This stud joins a toy's arm to its body and gives the shoulder two motions: a full swing about the stud's own axis, and a 30° lift about a cross axis.

Datum: where the two axes cross. Distances run inboard along the swing axis.

- Body, split lengthwise: a 6.2 mm bore from 10.2 to 12.8; free space from 12.8 to 14.5; a 7.4 mm bore from 14.5 to 17.9. Nothing may pass 20.
- A rubber ring, 5 mm bore and 1.5 mm cord, sits at 16.2 and is squeezed 0.3 mm by the 7.4 bore.
- Arm: a 3.4 mm pin on the lift axis, between a front face at 2.2 mm and a rear face at 2.3 mm from the datum. They are the ends of bosses, 4.6 mm across in front and 6.6 mm behind. A ring of 3.5 mm bore and 1.5 mm cord against the rear face needs 0.3 mm squeeze. The arm is hollow to 6.5 mm radius. The stud leaves it through a slot with round 6 mm ends, which stop the lift.
- Load: a 70 N pull on the arm, whose line passes up to 11 mm from the datum, for seconds.
- 100,000 a year, two in each toy.

A 70 N pull on the arm bends the stud where it enters the body: at most 70 x (10.2 + 11) = 1,480 N mm. On a 6 mm shank that is 1,480 / 21.2 = 70 MPa. Glass-filled nylon is chosen for this, to be tried on first samples, and it moulds in one piece, parted along the axis.

For a pull along the axis, an 8.4 mm flange sits in the free space and bears on the outer bore's end, at about 3 MPa. Beyond it, a 7.2 mm land carries the ring groove and runs with 0.1 mm of air in the 7.4 mm bore.

The outer end is an eye, 8.6 mm across and 4.4 mm thick, with a 3.6 mm bore for the arm's pin. A pocket 1.1 mm deep in its rear face holds the lift ring; with the 0.1 mm gap, the 1.5 mm cord is pressed to 1.2.

The gate is on the eye's outer edge. The flow divides round the bore and joins again in the solid shank, not in the eye's thin wall.

The part in build123d (millimetres):

```python
"""Shoulder stud. The origin is the datum, inboard is -x, and the lift axis is y.
shoulder_x, stud_flange_x and stud_ring_x are counted from the toy's middle."""

import math
from functools import cache
from build123d import *

REAR, FRONT = -1, 1  # the two sides of the parting plane y = 0; the rear is -y
DOME = "dome"
draft = 0.8
play = 0.1
lead_in = 0.4
ring_cord, ring_squeeze, ring_groove = 1.5, 0.3, 2  # O-rings of NBR 70, fitted dry, are the friction springs of all joints
pivot_ring = 5
shoulder_x = 26.2
stud_d, stud_flange, stud_flange_x, stud_flange_thick, stud_length, stud_ring_x = 6, 8.4, 11.8, 1.5, 18.1, 10
stud_seat = pivot_ring + 2 * (ring_cord - ring_squeeze)
eye_outer = 8.6
eye_thick = 4.4
eye_pocket = 6.9
spigot_d = 3.4
pivot_boss_d = {REAR: 6.6, FRONT: 4.6}


def sin(degrees):
    return math.sin(math.radians(degrees))


def cos(degrees):
    return math.cos(math.radians(degrees))


def tan(degrees):
    return math.tan(math.radians(degrees))


def pin(x, z, d, side, start, end, taper=draft):
    """A round feature, d across at start, that narrows toward end (widens, if taper is negative)."""
    length = abs(end - start)
    way = Plane((x, side * start, z), x_dir=(0.6, 0, 0.8), z_dir=(0, side * (end - start), 0))
    return Solid.make_cone(d / 2, d / 2 - length * tan(taper), length, way) if taper else Solid.make_cylinder(d / 2, length, way)


def pad(outline, side, start, end, taper=draft):
    """The same for any outline in x and z."""
    near = outline.face().outer_wire()
    far = near.offset_2d(-abs(end - start) * tan(taper), kind=Kind.INTERSECTION) if taper else near
    return Solid.make_loft([Plane.XZ.offset(-side * start) * near, Plane.XZ.offset(-side * end) * far], ruled=True)


def oblong(x, z, width, height, radius=0, turn=0):
    with BuildSketch() as outline:
        with Locations(Location((x, z), turn)):
            if not radius:
                Rectangle(width, height)
            elif 2 * radius < min(width, height):
                RectangleRounded(width, height, radius)
            else:
                SlotOverall(width, height)
    return outline.sketch


def turned(corners, at=Plane.XY):
    """A body of revolution about the plane's normal. Corners: radius, height, and how the line gets there: an arc's radius, or DOME for a sphere."""
    with BuildPart() as body:
        with BuildSketch(Plane.XZ):
            with BuildLine():
                for (r0, z0, *_), (r1, z1, *arc) in zip(corners, [*corners[1:], corners[0]]):
                    if arc == [DOME]:
                        centre = (r0 ** 2 - r1 ** 2 + z0 ** 2 - z1 ** 2) / (2 * (z0 - z1))
                        arc = [math.copysign(math.hypot(r0, z0 - centre), z0 - z1)]
                    RadiusArc((r0, z0), (r1, z1), *arc) if arc else Line((r0, z0), (r1, z1))
            make_face()
        revolve()
    return at * body.part.solid()


def radial(x, z, slope, side=REAR, y=0):
    """A plane whose normal lies in the parting plane, at that slope above +x."""
    return Plane((x, y, z), x_dir=(0, -side, 0), z_dir=(cos(slope), 0, sin(slope)))


def rod(d, start, end, at):
    return Solid.make_cylinder(d / 2, end - start, at.offset(start))


def ring_groove_cut(bore, at):
    """A ring's groove round a shaft or ball, with drafted flanks."""
    half, flare = ring_groove / 2, 3 * tan(2)
    return turned([(bore / 2, -half), (bore / 2 + 3, -half - flare), (bore / 2 + 3, half + flare), (bore / 2, half)], at)


def pivot_eye(side):
    return pin(0, 0, eye_outer, side, 0, eye_thick / 2, 1)


eye_ring_floor = eye_thick / 2 + play - ring_cord + ring_squeeze


def eye_hollows():
    """The eye's bore, and the pocket in its rear face. The ring in it presses the eye onto the front boss."""
    return [pin(0, 0, spigot_d + 2 * play, REAR, -3, 3, 0), pin(0, 0, eye_pocket, REAR, eye_ring_floor, 3, -draft)]


@cache
def make_shoulder_stud():
    inward, root = radial(0, 0, 180), pivot_boss_d[REAR] / 2 + 0.4
    flange, land = shoulder_x - stud_flange_x - play / 2, stud_seat / 2 - play
    with BuildPart() as stud:
        for side in (REAR, FRONT):
            add([pivot_eye(side), pad(oblong(-root, 0, 2, stud_d - 2 * play), side, 0, eye_thick / 2 - play)])
        add(turned([(0, root), (stud_d / 2, root), (stud_d / 2, flange), (land, flange), (land, stud_length - lead_in), (land - lead_in, stud_length), (0, stud_length)], inward))
        add(rod(stud_flange, shoulder_x - stud_flange_x - stud_flange_thick + play, flange, inward))
        add([*eye_hollows(), ring_groove_cut(pivot_ring, inward.offset(shoulder_x - stud_ring_x))], mode=Mode.SUBTRACT)
    return stud.part


result = make_shoulder_stud()
```
